- Holds the outlet end of a mineral dosing screw inside a feed wagon, and keeps flying feed off the outlet.
- Datum: the wagon's front wall, inner face, and the screw's axis, which is level and square to it.
- A 76.1 mm tube brings the minerals through the wall and ends 52 mm inside. They must fall freely on to a belt below.
- Shaft: 25 mm. Its flange bearing seats 100 mm from the wall, on the side away from it; two M10 bolts, level with the axis, 99 mm apart; housing 68 mm across, balls 15 mm past the seat.
- The wall is 3 mm steel, backed outside by a beam whose top is 80 mm above the axis. The beam is a 4 mm channel, 160 mm high, with the edges of its two flanges welded to the wall.
- Worst load: a lump jams the screw at its edge, 50 Nm at 31 mm, so 1.6 kN on the bearing.
- Beaters throw wet feed at it all the time.
- Needed: 150 a year.

Roof and bearing plate can be one piece: a 10 mm S235 strip, 140 mm wide, folded once. The level leg starts at the wall, 80 mm above the axis in line with the beam's top, and shelters the outlet. The upright leg hangs down at 100 mm and takes the bearing. Below it stays open, and 38 mm between tube and plate lets the minerals drop.

A jam puts 1.6 kN on a 115 mm lever: 184 Nm. On the roof alone, a section of 2,330 mm³, that is 79 MPa at the wall. Ten millimetres also gives the M10 bolts a full diameter of thread, so no nuts sit in the stream of minerals.

The wall itself is too weak for the roof alone. It would bend above and below the roof, 2 × 140 × 3² / 6 = 420 mm³, so 184 Nm would give 438 MPa against a yield of 235. Even with a full share from the beam's 4 mm flange, another 373 mm³, it would be 232 MPa, with nothing in hand. So the bracket has two 6 mm gussets, one under each side edge of the roof: 70 mm along the roof and 150 mm down the wall, so that they end at the beam's lower flange. The 184 Nm then goes into the beam's two flanges, 156 mm apart, as a push and a pull of 1.2 kN. Each gusset brings 0.6 kN to the lower one, on 12 × 4 mm of its edge: 12 MPa. The gussets' ends are 15 mm blunt, because a sharp tip would be too weak to carry that force. They close part of the sides, but stand 26 mm clear of the tube, and clear of the falling minerals.

The fold has an inside radius of 15 mm. It ends 55 mm above the axis, and the housing needs only 34 mm, so the bearing sits on flat plate. A 31 mm hole clears the shaft. Strip and gussets are laser-cut from S235. The strip is folded and tapped, the gussets are welded under it, and the bracket is welded to the wall, with its threads masked for painting.

CAD program (CadQuery, mm):

```python
"""Doser bracket. Roofs the doser's outlet and carries its second bearing.

Drawn in its place in the wagon: the wall's inner face is at y = -2750 and the screw's axis at x = 0, z = 860; y runs from the wall into the wagon, z up."""

import cadquery as cq

SIDES = (1, -1)
BEND_R = {2: 2, 3: 4, 4: 5, 5: 6, 6: 8, 10: 15}  # inside radius by thickness
FLANGE_UNIT = {50: (157, 115, 18, 40, 52, 16, 30), 40: (144, 100, 16, 36, 49, 12, 30), 25: (99, 68, 14, 27, 34, 10, 25)}  # ISO 3228, by bore: bolt centres, width, flange, housing, ring, bolt and its length
BODY_Y = (-2750, 650)
BODY_Z = (780, 2190)
FRONT_BEAM = (80, 160, 4)
DOSER_Z = 860
DOSER_END_Y = -2650
DOSER_BRACKET = (140, 10)
GUSSET, GUSSET_NOSE = (70, 6), 15  # length along the roof and thickness; width of the blunt ends

POST_FOOT = BODY_Z[0] + FRONT_BEAM[1]

width, t = DOSER_BRACKET
r = BEND_R[t]
reach, thick = GUSSET
wall, foot, roof = BODY_Y[0], BODY_Z[0], POST_FOOT - t  # the gussets' foot is at the beam's lower flange
gusset = [(wall, roof), (wall + reach, roof), (wall + reach, roof - GUSSET_NOSE), (wall + GUSSET_NOSE, foot), (wall, foot)]

# the folded sheet
p = (
    cq.Workplane("YZ")
    .moveTo(wall, POST_FOOT)
    .lineTo(DOSER_END_Y - r - t, POST_FOOT)
    .tangentArcPoint((DOSER_END_Y, roof - r), relative=False)
    .lineTo(DOSER_END_Y, DOSER_Z - 40)
    .lineTo(DOSER_END_Y - t, DOSER_Z - 40)
    .lineTo(DOSER_END_Y - t, roof - r)
    .tangentArcPoint((DOSER_END_Y - t - r, roof), relative=False)
    .lineTo(wall, roof)
    .close()
    .extrude(width / 2, both=True)
)

for s in SIDES:
    p = p.union(
        cq.Workplane("YZ", origin=(s * (width - thick) / 2, 0, 0))
        .polyline(gusset)
        .close()
        .extrude(thick / 2, both=True)
    )

# holes for the screw's shaft and the bearing's bolts
front = cq.Workplane("XZ", origin=(0, DOSER_END_Y - t / 2, DOSER_Z))
p = p.cut(front.circle(31 / 2).extrude(t, both=True))
p = p.cut(
    front.pushPoints([(s * FLANGE_UNIT[25][0] / 2, 0) for s in SIDES])
    .circle(10 / 2)
    .extrude(t, both=True)
)

result = p
```
